The top of a micro servo's case closes the gear room, holds the output bearing and mounts the servo. Heights are from the servo's base, x and y from its middle. It meets the middle case at 17.6 mm, where four 1.2 mm screws at (±10.1, ±4.65) reach up to 20.8. The middle case's half-lap stands 0.6 mm above that seam, 11.1 mm across for 16 mm along the sides and 22 mm long for 6 mm along the ends. The mounting face is at 19.1, on a panel with a 23.4 x 12.5 mm cut-out and 2 mm screws 28 mm apart. A 5 x 8 x 2 mm ball bearing sits at x = -5.45 from 26 up, its outer ring 6.9 mm inside; a 4.97 mm shaft passes through. A 1.4 mm pin at x = 0.65 ends at 27.7, a 1 mm pin at (5.44, 2.81) at 20.1, with its gear's top at 18.25. About the 1.4 mm pin turns a 9.56 mm wheel from 19.5 to 20.8, with a 3.88 mm pinion up to 24.2 and a 2.4 mm hub up to 25.85; about the output turn a 9.7 mm wheel from 18.25 to 19.15 and a 9.56 mm one from 21.15 to 23.75. A label of 5 x 9.4 x 0.1 mm is glued to the roof at x = 7.3. The output's lug (20° wide, facing -x at mid-travel, 4.82 mm reach, from 23.75 to 25.75) must stop beyond 90° each way under 0.29 N m. The bearing takes 80 N sideways. 100,000 a year.

The bearing and the 1.4 mm pin must keep their distance of 6.1 mm, so one core forms both seats. The case is injection moulded in PA6-GF30 and parted under the ears at 19.1 mm.

The bearing seat is 8.05 mm across, with eight ribs that grip by 0.09 mm. Its shoulder is relieved to 6.9 mm and touches only the outer ring. The pin's socket is 1.42 mm. An open fork steadies the 1 mm pin and keeps its gear down with 0.15 mm of play.

Two arcs on the drum's wall stop the lug at 98° each way. The contact is about 1.35 mm², so 0.29 N m at 4.4 mm gives 49 MPa.

The ears are 2 mm thick and span 32.2 mm, with 2.1 mm holes opened to the tips by slots. The case screws form their own thread in tapered 1.05 mm holes, 4 mm deep, which leaves room past their tips.

The model, in build123d:

```python
"""Top case."""

from collections import namedtuple
from math import acos, cos, degrees, radians, sin, tan
from build123d import *

LENGTH, WIDTH, HEIGHT = 23, 12.1, 28.8
WALL, CORNER_R, DRAFT = 1.0, 1.2, 0.5
UPPER_SEAM = 17.6
ROOF_Z = 23.5
TURRET_Z = 27.5
EDGE_R = 0.4
BLEND_R = 0.2
NECK_R = 0.6
INSIDE_R = 0.3
DRUM_D, LOBE_D, RING_D, BOSS_D, SHAFT_HOLE_D, WEB_W, WEB_H = 11.9, 6.2, 9.9, 2.8, 5.2, 1.8, 0.8
EAR_Z, EAR_T, EAR_SPAN, EAR_TIP_W, EAR_CORNER_R, EAR_EDGE_R = 19.1, 2, 32.2, 11.3, 0.8, 0.3
EAR_PITCH, EAR_HOLE_D, EAR_SLOT_W = 28, 2.1, 1.5  # for 2 mm mounting screws
LABEL_X = 7.3
LABEL_L = 5
LABEL_W = 9.4
LABEL_R = 0.4
RECESS_DEPTH = 0.2
LABEL_GAP = 0.3
SCREW_X = 10.1
SCREW_Y = 4.65
SCREW_PILOT_D = 1.05
SCREW_BOSS_R = 1.4
PILOT_DEPTH = 4
CEILING_Z, DECK_Z, DECK_T = 22.4, 16.1, 1
DRUM_BORE_D, LOBE_BORE_D = 9.95, 4.3
LIP_H = 0.6
LAP_T = 0.5
LAP_L = 16
LAP_END_L = 6
FIT = 0.05
RIB_T = 0.9
FORK_W = 2.4
WHEEL_GAP = 0.15
LEAD_IN, SMALL_LEAD_IN = 0.3, 0.2
CRUSH, CRUSH_RIB_W, BEARING_RIBS = 0.09, 0.4, 8  # the ribs grip the bearing by CRUSH, measured across the seat
Gear = namedtuple("Gear", "module teeth shift tip_d root_d width pressure_angle", defaults=[20])
FIRST_WHEEL = Gear(0.2, 18, -0.28, 3.96, 3.02, 0.6)
FIRST_PINION, BOTTOM_WHEEL = Gear(0.2, 10, 0.55, 2.57, 1.66, 1.4), Gear(0.2, 45, -0.29, 9.36, 8.42, 0.7)
CENTRE_WHEEL = Gear(0.25, 38, -0.75, 9.7, 8.56, 0.9)
TOP_WHEEL = Gear(0.3, 30, -0.25, 9.56, 8.16, 1.3)
OUTPUT_WHEEL = Gear(0.3, 30, -0.25, 9.56, 8.16, 2.6)
MOTOR_SPAN, FIRST_SPAN, MAIN_SPAN = 2.85, 5.55, 6.1  # centre distances: motor to first pin, to gear pin, to output
FIRST_Z = 16.25
WHEEL_SPACING = 0.35
END_PLAY = 0.15  # of each stack of gears, and of each pin
SEAT_PLAY = 0.02
GEAR_PIN_D, GEAR_PIN_L, GEAR_PIN_Z, FIRST_PIN_D, FIRST_PIN_L = 1.4, 13, 14.7, 1, 5
BREAK = 0.1  # spare gap under the stops, and depth of the shoulder's relief
BEARING_D = 8
BEARING_W = 2
BEARING_Z = 26
OUTER_RING_BORE = 6.9
LUG_ANGLE = 20
STOP_ANGLE = 45
STOP_TRAVEL = 98
MOTOR_X = 5.9
ON_BASE = (Align.CENTER, Align.CENTER, Align.MIN)
SLOPE = tan(radians(DRAFT))
OUTPUT_X = -(LENGTH - WIDTH) / 2
DECK_UNDER = DECK_Z - DECK_T
BOTTOM_Z = FIRST_Z + FIRST_WHEEL.width + WHEEL_SPACING
CENTRE_Z = BOTTOM_Z + BOTTOM_WHEEL.width + WHEEL_SPACING
TOP_Z = CENTRE_Z + CENTRE_WHEEL.width + WHEEL_SPACING
OUTPUT_Z = TOP_Z + TOP_WHEEL.width + WHEEL_SPACING
STOP_Z = OUTPUT_Z + OUTPUT_WHEEL.width + END_PLAY + BREAK
PIN_X = OUTPUT_X + MAIN_SPAN
FIRST_ANGLE = acos((FIRST_SPAN ** 2 + (MOTOR_X - PIN_X) ** 2 - MOTOR_SPAN ** 2) / (2 * FIRST_SPAN * (MOTOR_X - PIN_X)))
OUTPUT_AT = (OUTPUT_X, 0)
PIN_AT = (PIN_X, 0)
FIRST_AT = (PIN_X + FIRST_SPAN * cos(FIRST_ANGLE), FIRST_SPAN * sin(FIRST_ANGLE))
FIRST_TOP = FIRST_Z + FIRST_WHEEL.width + FIRST_PINION.width
SCREWS_AT = [(i * SCREW_X, j * SCREW_Y) for i in (-1, 1) for j in (-1, 1)]


def level(z):
    return Plane.XY.offset(z)


def drafted(plan, amount, angle=DRAFT):
    """Extrudes a level sketch up or down, with walls that lean in by the mould's draft."""
    with BuildPart(mode=Mode.PRIVATE) as prism:
        for face in plan.sketch.faces():
            with BuildPart() as one:
                extrude(face, amount=amount, dir=(0, 0, 1))
                walls = one.faces() - one.faces().filter_by(Axis.Z)
                draft(walls, level(face.center().Z), angle if amount > 0 else -angle)
    return prism.part


def edges_at(part, z):
    """The edges that lie flat at height z."""
    return part.edges().filter_by(lambda e: all(abs(e.position_at(t).Z - z) < 1e-4 for t in (0, 0.5, 1)))


def pocket(plan, depth):
    """A drafted hollow whose floor has rounded corners."""
    with BuildPart(mode=Mode.PRIVATE) as hollow:
        add(drafted(plan, depth))
        fillet(edges_at(hollow, plan.sketch.face().center().Z + depth), INSIDE_R - FIT)
    return hollow.part


def case_outline(inset=0.0):
    with BuildSketch(mode=Mode.PRIVATE) as outline:
        RectangleRounded(LENGTH - 2 * inset, WIDTH - 2 * inset, max(CORNER_R - inset, INSIDE_R))
    return outline.sketch


def room_outline(inset, boss_r):
    """The inside of the case, less the four screw bosses."""
    with BuildSketch(mode=Mode.PRIVATE) as outline:
        Rectangle(LENGTH - 2 * inset, WIDTH - 2 * inset)
        with Locations(*SCREWS_AT):
            Circle(boss_r, mode=Mode.SUBTRACT)
        fillet(outline.vertices(), INSIDE_R)
    return outline.sketch


def twin_outline(output_d, pin_d):
    """Two discs, about the output and the gear pin, with a rounded neck."""
    with BuildSketch(mode=Mode.PRIVATE) as outline:
        with Locations(OUTPUT_AT):
            Circle(output_d / 2)
        with Locations(PIN_AT):
            Circle(pin_d / 2)
        fillet(outline.vertices().filter_by(lambda v: abs(v.Y) > 0.1), NECK_R)
    return outline.sketch


def spot(r, angle):
    return (r * cos(angle), r * sin(angle))


def sector(r, middle, angle):
    """A slice of a disc, about the direction middle."""
    start, end = radians(middle - angle / 2), radians(middle + angle / 2)
    with BuildSketch(mode=Mode.PRIVATE) as outline:
        with BuildLine():
            Polyline(spot(r, start), (0, 0), spot(r, end))
            ThreePointArc(spot(r, start), spot(r, radians(middle)), spot(r, end))
        make_face()
    return outline.sketch


def socket(at, z, d, depth, end_d=None, lead_in=LEAD_IN):
    """A round seat with a lead-in at z; it goes up if depth is positive, and tapers to end_d if that is given."""
    lead = lead_in if depth > 0 else -lead_in
    with BuildPart(mode=Mode.PRIVATE) as seat:
        with BuildSketch(Plane.XZ):
            Polygon((0, z), (d / 2 + lead_in, z), (d / 2, z + lead), ((end_d or d) / 2, z + depth), (0, z + depth), align=None)
        revolve(axis=Axis.Z)
    return Pos(*at) * seat.part


def bearing_seat():
    """The bearing crushes the ribs in its bore."""
    with BuildPart(mode=Mode.PRIVATE) as seat:
        with BuildSketch(level(BEARING_Z)):
            with Locations(OUTPUT_AT):
                Circle((BEARING_D + FIT) / 2)
                with PolarLocations(BEARING_D / 2, BEARING_RIBS):
                    Rectangle(2 * CRUSH, CRUSH_RIB_W, mode=Mode.SUBTRACT)
        extrude(amount=BEARING_W)
        add(socket(OUTPUT_AT, BEARING_Z, BEARING_D - CRUSH, BEARING_W))
    return seat.part


def ears():
    root_x, root_y = LENGTH / 2 - CORNER_R - WALL / 2, WIDTH / 2 - 0.03
    with BuildPart(mode=Mode.PRIVATE) as ear:
        with BuildSketch(level(EAR_Z), mode=Mode.PRIVATE) as plan:
            Polygon((root_x, -root_y), (EAR_SPAN / 2, -EAR_TIP_W / 2), (EAR_SPAN / 2, EAR_TIP_W / 2), (root_x, root_y), align=None)
            fillet(plan.vertices().group_by(Axis.X)[-1], EAR_CORNER_R)
            with Locations((EAR_PITCH / 2, 0)):
                Circle(EAR_HOLE_D / 2, mode=Mode.SUBTRACT)
                Rectangle(EAR_SPAN, EAR_SLOT_W, align=(Align.MIN, Align.CENTER), mode=Mode.SUBTRACT)
        add(drafted(plan, EAR_T))
        fillet(edges_at(ear, EAR_Z + EAR_T).sort_by(Axis.X)[1:], EAR_EDGE_R)
        mirror(about=Plane.YZ)
    return ear.part


def turret():
    """Drum and lobe, with a blend at their foot that runs out at the roof's rounded edge."""
    foot = ROOF_Z - EDGE_R
    with BuildPart(mode=Mode.PRIVATE) as part:
        with BuildSketch(level(foot), mode=Mode.PRIVATE) as plan:
            add(twin_outline(DRUM_D, LOBE_D))
        tower = drafted(plan, TURRET_Z - foot)
        add(tower)
        with Locations((0, 0, foot)):
            Box(2 * LENGTH, 2 * WIDTH, EDGE_R, align=ON_BASE)
        fillet(part.faces().filter_by(Axis.Z).sort_by(Axis.Z)[1].inner_wires()[0].edges(), BLEND_R)
        with BuildSketch(level(foot)):
            add(case_outline(EDGE_R + 0.05))
        extrude(amount=HEIGHT, mode=Mode.INTERSECT)
        add(tower)
        fillet(edges_at(part, TURRET_Z), EDGE_R)
    return part.part


def crown(at, d):
    """A round step on the turret, with a rounded top and a blended foot."""
    with BuildPart(mode=Mode.PRIVATE) as part:
        with BuildSketch(Plane.XZ) as profile:
            brim = d / 2 + BLEND_R + 0.05
            Polygon((0, TURRET_Z - WALL), (brim, TURRET_Z - WALL), (brim, TURRET_Z), (d / 2, TURRET_Z), (d / 2 - (HEIGHT - TURRET_Z) * 2 * SLOPE, HEIGHT), (0, HEIGHT), align=None)
            corners = profile.vertices().filter_by(lambda v: abs(v.X - d / 2) < 0.1).sort_by(Axis.Y)
            fillet(corners[0], BLEND_R)
            fillet(profile.vertices().group_by(Axis.Y)[-1].sort_by(Axis.X)[-1], EAR_EDGE_R)
        revolve(axis=Axis.Z)
    return Pos(*at) * part.part


def first_pin_fork():
    """Holds the first pin's upper end and keeps its gear down. It is open toward the top wheel, where no load bears"""
    foot, pin_top = FIRST_TOP + END_PLAY, DECK_UNDER + FIRST_PIN_L + END_PLAY
    with BuildPart(mode=Mode.PRIVATE) as fork:
        with BuildSketch(level(foot), mode=Mode.PRIVATE) as plan:
            with Locations(FIRST_AT):
                Circle(FORK_W / 2)
                Rectangle(RIB_T, (WIDTH - WALL) / 2 - FIRST_AT[1], align=(Align.CENTER, Align.MIN))
            with Locations(PIN_AT):
                Circle(TOP_WHEEL.tip_d / 2 + WHEEL_GAP, mode=Mode.SUBTRACT)
        add(drafted(plan, CEILING_Z - foot, -DRAFT))
        add(socket(FIRST_AT, foot, FIRST_PIN_D + SEAT_PLAY, pin_top - foot, lead_in=SMALL_LEAD_IN), mode=Mode.SUBTRACT)
        with Locations(Location((*FIRST_AT, foot), degrees(FIRST_ANGLE))):
            Box(FORK_W, FIRST_PIN_D + SEAT_PLAY, pin_top - foot, align=(Align.MAX, Align.CENTER, Align.MIN), mode=Mode.SUBTRACT)
    return fork.part


def web():
    """The low, rounded web between ring and boss."""
    with BuildPart(mode=Mode.PRIVATE) as part:
        with BuildSketch(level(TURRET_Z), mode=Mode.PRIVATE) as plan:
            with Locations((PIN_X - BOSS_D / 2, 0)):
                Rectangle(BOSS_D, WEB_W)
        add(drafted(plan, WEB_H, 10))
        fillet(edges_at(part, TURRET_Z + WEB_H).filter_by(Axis.X), EAR_EDGE_R)
    return part.part


def stops():
    """Two arcs on the drum's wall, which the output's lug meets only past the controller's limit. The bearing passes between them"""
    middle = 180 - STOP_TRAVEL - (LUG_ANGLE + STOP_ANGLE) / 2
    with BuildPart(mode=Mode.PRIVATE) as part:
        with BuildSketch(level(STOP_Z)):
            with Locations(OUTPUT_AT):
                for side in (-1, 1):
                    add(sector((DRUM_BORE_D + WALL) / 2, side * middle, STOP_ANGLE))
        extrude(amount=BEARING_Z + LEAD_IN - STOP_Z)
        add(socket(OUTPUT_AT, STOP_Z, BEARING_D + FIT, BEARING_D, lead_in=SMALL_LEAD_IN), mode=Mode.SUBTRACT)
    return part.part


def laps(play, lead_end=True):
    """A seam's half-lap, along both sides and ends."""
    end = LENGTH / 2 - (WALL - LAP_T - play)
    with BuildSketch(mode=Mode.PRIVATE) as outline:
        Rectangle(LAP_L + 2 * play, WIDTH - 2 * (WALL - LAP_T - play))
        with Locations((end, 0)):
            Rectangle(2 * end if lead_end else end, LAP_END_L + 2 * play, align=(Align.MAX, Align.CENTER))
    return outline.sketch


with BuildPart() as part:
    with BuildSketch(level(EAR_Z), mode=Mode.PRIVATE) as parting:
        add(case_outline())
    add(drafted(parting, ROOF_Z - EAR_Z))
    add(drafted(parting, UPPER_SEAM - EAR_Z))
    fillet(edges_at(part, ROOF_Z), EDGE_R)
    add(ears())
    add(turret())
    add(crown(OUTPUT_AT, RING_D))
    add(crown(PIN_AT, BOSS_D))
    add(web())
    with BuildSketch(level(ROOF_Z), mode=Mode.PRIVATE) as plan:  # recess for the label
        with Locations((LABEL_X, 0)):
            RectangleRounded(LABEL_L + 2 * LABEL_GAP, LABEL_W + 2 * LABEL_GAP, LABEL_R + LABEL_GAP)
    add(drafted(plan, -RECESS_DEPTH, 30), mode=Mode.SUBTRACT)
    with BuildSketch(level(UPPER_SEAM), mode=Mode.PRIVATE) as plan:  # gear room
        add(room_outline(WALL, SCREW_BOSS_R))
    add(pocket(plan, CEILING_Z - UPPER_SEAM), mode=Mode.SUBTRACT)
    with BuildSketch(level(CEILING_Z - INSIDE_R), mode=Mode.PRIVATE) as plan:
        add(twin_outline(DRUM_BORE_D, LOBE_BORE_D))
    add(drafted(plan, BEARING_Z - CEILING_Z + INSIDE_R), mode=Mode.SUBTRACT)
    with BuildSketch(level(UPPER_SEAM)):  # rebate for the middle case's lap
        add(laps(FIT))
    extrude(amount=LIP_H + 2 * FIT, mode=Mode.SUBTRACT)
    add(first_pin_fork())
    add(bearing_seat(), mode=Mode.SUBTRACT)
    add(stops())
    with Locations((*OUTPUT_AT, BEARING_Z + BEARING_W)):  # the shoulder bears on the outer ring only
        Cylinder(OUTER_RING_BORE / 2, 2 * BREAK, mode=Mode.SUBTRACT)
        Cylinder(SHAFT_HOLE_D / 2, 4 * WALL, mode=Mode.SUBTRACT)
    add(socket(PIN_AT, BEARING_Z, GEAR_PIN_D + SEAT_PLAY, GEAR_PIN_Z + GEAR_PIN_L + END_PLAY - BEARING_Z), mode=Mode.SUBTRACT)
    for at in SCREWS_AT:
        add(socket(at, UPPER_SEAM, SCREW_PILOT_D, PILOT_DEPTH, SCREW_PILOT_D - 2 * SLOPE * PILOT_DEPTH, SMALL_LEAD_IN), mode=Mode.SUBTRACT)

result = part.part
```
